The front of a control cabinet is open between two side walls. Each wall has a 30 mm return folded inward, and 426 mm are free between the returns. The screwed door squeezes a foam gasket from 3 to 2 mm against this front, so the gasket needs one flat frame all round. The returns serve as its sides. Design what closes the frame at the bottom and at the top.

Heights are from the cabinet's underside; the walls end at 572 mm. The gasket's lower strip lies between 3 and 21 mm, its upper strip between 532 and 550. The floor's upturned edge, 25 mm high, stands just behind the front plane. The walls are 2 mm sheet. At least 440 mm must stay open between bottom and top for wiring.

Grinding dust outside, servo drives inside. 400 pieces a year, two per cabinet.

The gasket seals only if its four sides lie in one plane, so the sill and lintel are flat strips of the same 2 mm sheet as the returns, set edge to edge between them: 426 mm long.

The top decides the height. There the gasket's inner edge is at 532 mm, 40 below the end of the walls. A strip 45 mm high, flush with the walls' ends, covers it with 5 mm to spare. At the bottom 21 mm would do for the gasket, but the same strip fits. It also hides the floor's 25 mm edge and stands 20 mm above it. Using one piece in both places saves a drawing and a stock item, and 572 - 90 = 482 mm stay open.

It has no folds or holes, since a fold or a screw head in this plane would lift the foam. The DC01 strip is laser-cut, welded to the walls, and powder-coated with the cabinet. The gasket crosses the weld at both ends of each strip, and a bead would lift the foam too: each seam runs the full 45 mm without a gap and is ground flush at the front before coating.

The model, in FreeCAD:

```python
"""Door rail. Sill and lintel: with the walls' returns they make a flat frame for the gasket."""

import FreeCAD as App
import Part
from FreeCAD import Vector

CABINET_SIZE = (480, 486, 572)
CABINET_T = 2
CAB_X = CABINET_SIZE[0] / 2
CAB_Y = CABINET_SIZE[1] / 2
CAB_RETURN = 30
DOOR_RAIL = 45

result = Part.makeBox(
    CABINET_T,
    2 * (CAB_Y - CAB_RETURN),
    DOOR_RAIL,
    Vector(-CAB_X, CAB_RETURN - CAB_Y, 0),
)
Part.show(result)
```
